Needed 20,000 times a year, this is the first wheel of a servo's reduction, driven by a 12-tooth brass pinion of module 0.3, 20° and shift +0.4, 12.6 mm away. It has to sit firmly on a hardened steel pinion, on a seat 5.04 mm in diameter and 1.5 long that is broken by 12 tooth gaps and ends at a shoulder. It runs in grease at up to 1,670 rpm and passes on 0.105 N m at stall, and fixed posts leave it a radius of 11.1 mm.

The centres give 2 x 12.6 / 0.3 - 12 = 72 teeth. With a shift of -0.4 to match the pinion, the tips measure 21.96, just inside the free radius.

At 11 N the teeth are lightly loaded, so brass is enough, and its softness is useful at the bore. The bore is 5.00, and the 12 hard lands of the 5.04 seat cut into it like a knurl. They have to pass on 0.105 N m / 2.5 mm = 42 N, without key or glue.

The wheel is a plain disc, as thick as the seat is long, turned and reamed from bar and then hobbed. A 0.3 chamfer on one side of the bore leads it onto the seat. The teeth are thinned so that the mesh has 0.08 of backlash.

The part in build123d (millimetres):

```python
"""Wheel 1."""

from collections import namedtuple
from math import acos, cos, pi, radians, sin, tan
from build123d import *

Mesh = namedtuple("Mesh", "module pinion wheel face z backlash")
MESH_1 = Mesh(0.3, 12, 72, 1.5, 33.2, 0.08)
PRESSURE_ANGLE, SHIFT, PINION_THIN = 20, 0.4, 0.05  # pinions +SHIFT and PINION_THIN modules thin; wheels -SHIFT, with the rest of the backlash
LEAD_IN = 0.3
PINION_1_SEAT = 5


def half_section(points):
    """A section through the z axis, from (radius, z) points, to revolve."""
    with BuildSketch(Plane.XZ) as section:
        with BuildLine():
            Polyline(points, close=True)
        make_face()
    return section.sketch


Teeth = namedtuple("Teeth", "module count shift thin")


def wheel_teeth(mesh):
    return Teeth(mesh.module, mesh.wheel, -SHIFT, mesh.backlash - PINION_THIN * mesh.module)


def tip_d(teeth):
    return teeth.module * (teeth.count + 2 + 2 * teeth.shift)


def gear_outline(teeth):
    """Involute teeth, the first one on +x."""
    module, count, shift, thin = teeth
    alpha, pitch = radians(PRESSURE_ANGLE), module * count / 2
    base, tip = pitch * cos(alpha), tip_d(teeth) / 2
    root = tip - 2.25 * module
    involute = lambda r: tan(acos(base / r)) - acos(base / r) if r > base else 0
    half = lambda r: (pi / 2 + 2 * shift * tan(alpha) - thin / module) / count + involute(pitch) - involute(r)
    point = lambda r, angle: (r * cos(angle), r * sin(angle))
    radii = [root + (tip - root) * k / 6 for k in range(7)]
    with BuildSketch() as outline:
        with BuildLine():
            for k in range(count):
                at, gap = 2 * pi * k / count, 2 * pi * (k + 0.5) / count
                Spline([point(r, at - half(r)) for r in radii])
                ThreePointArc(point(tip, at - half(tip)), point(tip, at), point(tip, at + half(tip)))
                Spline([point(r, at + half(r)) for r in reversed(radii)])
                ThreePointArc(point(root, at + half(root)), point(root, gap), point(root, 2 * gap - at - half(root)))
        make_face()
    return outline.sketch


def hobbed(blank, teeth):
    # A turned blank, from (radius, z) points, with teeth cut along its whole length
    tip = tip_d(teeth) / 2
    with BuildPart() as gear:
        extrude(gear_outline(teeth), max(z for r, z in blank))
        revolve(half_section([(r + 0.01 * (r == tip), z) for r, z in blank]), Axis.Z, mode=Mode.INTERSECT)
    return gear.part


teeth = wheel_teeth(MESH_1)
tip, bore, face = tip_d(teeth) / 2, PINION_1_SEAT / 2, MESH_1.face

result = hobbed([(bore, 0), (tip, 0), (tip, face), (bore + LEAD_IN, face), (bore, face - LEAD_IN)], teeth)
```
